Design the bottom of a welded, heated washing tank. All positions are from the middle of the tank.

- The four walls stand on it and are welded to it on both sides. Their outer faces measure 2806 x 1906 mm.
- Crosswise tubes, 40 mm wide, support it from below at a pitch of 350 mm, from -1400 to +1400 mm.
- A drain pipe of 76.1 mm outside diameter is welded in at x = -1225 mm, on the centre line.
- Brim-full, the bath is 1623 mm deep.
- A grid with its load, 3.24 t together, stands on five crosswise plates at x = 0, ±700 and ±1374 mm. Each touches the floor over about 1.5 m.
- Alkaline detergent with oil, up to 70 °C.
- Twelve a year.

Water sets the thickness. At 1623 mm it presses 15.9 kPa, and the sheet spans 310 mm between tubes. At 3 mm the bending stress is qL²/12 x 6/t² = 85 MPa, well under the yield of stainless 304.

Three of the grid's plates stand right over tubes. The end two stand just inside the last tube's edge; at about 2.6 N/mm that adds less than 20 MPa.

The blank is laser cut to 2830 x 1930 mm, so it stands 12 mm out all round as a land for the outer fillet weld. Its corners are rounded to 5 mm. The drain hole is 76.5 mm, which leaves the pipe 0.2 mm all round, and lies midway between two tubes.

The floor is flat, with no fold or fall. The price is that the last film and the sludge must be flushed to the drain with a hose.

The part in FreeCAD (millimetres):

```python
"""Tank floor."""

import FreeCAD as App
import Part
from FreeCAD import Vector

TANK_L = 2800
TANK_W = 1900
TANK_SHEET = 3
WALL_X, WALL_Y = TANK_L / 2 + TANK_SHEET, TANK_W / 2 + TANK_SHEET
FLOOR_LAND = 12  # the floor stands out for the fillet weld
SPIGOT_PLAY = 0.4
DRAIN_X = -1225
DRAIN_D = 76.1

x, y = WALL_X + FLOOR_LAND, WALL_Y + FLOOR_LAND
floor = Part.makeBox(2 * x, 2 * y, TANK_SHEET, Vector(-x, -y, -TANK_SHEET))
corners = [
    e
    for e in floor.Edges
    if e.BoundBox.ZLength > TANK_SHEET / 2
]
floor = floor.makeFillet(5, corners)

drain = Part.makeCylinder(
    (DRAIN_D + SPIGOT_PLAY) / 2, TANK_SHEET, Vector(DRAIN_X, 0, -TANK_SHEET)
)

result = floor.cut(drain)
Part.show(result)
```
